A harness with four couplings runs along a swinging rod of a palletizing robot, and it needs a removable cover against knocks and dripping paint, 400 a year. Three cable clamps hold it, at 0, 310 and 620 mm along the rod; each is 58 mm wide, 44 mm high and 30 mm long, and is closed by two M6 screws 40 mm apart across the rod. The couplings lie two by two between the last two clamps, each up to 18 mm across and 11 mm off the middle, and must be reached by taking off the cover alone.

The clamps already give three firm seats in a line, so the cover needs no brackets. It is a U of 2 mm S235, laser cut, folded twice and powder coated, and the clamps' own screws hold it through six 6.6 mm holes. Taking it off therefore frees the clamps too, as a change of harness needs.

It is 68 mm wide outside and 64 mm inside, which leaves 3 mm on each side of the clamps. The couplings take up 40 mm of that width, so they lie free. The sides are 42 mm deep over all. With the web resting on the 44 mm clamps, they end 4 mm above the clamps' seats, and the cover never touches the rod.

The length is 660 mm, 20 mm beyond the outer clamps' centres, so both end clamps are covered too. The folded sides stiffen the 310 mm spans, and the cover weighs about 1.5 kg.

The model, in CadQuery:

```python
"""Cable channel.

X runs along the rod; the first clamp, at 0 in the brief, is at X = 300 here.
The web's outer face is at Z = 0, and the sides run along +Z, toward the rod.
"""

import cadquery as cq

CLEAR = {3: 3.4, 4: 4.5, 5: 5.5, 6: 6.6, 8: 9, 10: 11, 12: 13.5, 16: 17.5, 20: 22}
CLAMP_SPAN = 40
ROD_CLAMPS = (300, 610, 920)

CHANNEL_T = 2
CHANNEL_W = 68
CHANNEL_H = 42

w, h, t = CHANNEL_W, CHANNEL_H, CHANNEL_T
start = ROD_CLAMPS[0] - 20
length = ROD_CLAMPS[-1] - ROD_CLAMPS[0] + 40

inside = (
    cq.Workplane("XY", origin=(start, 0, t))
    .box(length, w - 2 * t, h - t, centered=(False, True, False))
    .edges("|X and <Z")
    .fillet(t)
)
holes = (
    cq.Workplane("XY")
    .pushPoints([(x, way * CLAMP_SPAN / 2) for x in ROD_CLAMPS for way in (-1, 1)])
    .circle(CLEAR[6] / 2)
    .extrude(t)
)

result = (
    cq.Workplane("XY", origin=(start, 0, 0))
    .box(length, w, h, centered=(False, True, False))
    .edges("|X and <Z")
    .fillet(2 * t)
    .cut(inside)
    .cut(holes)
)
```
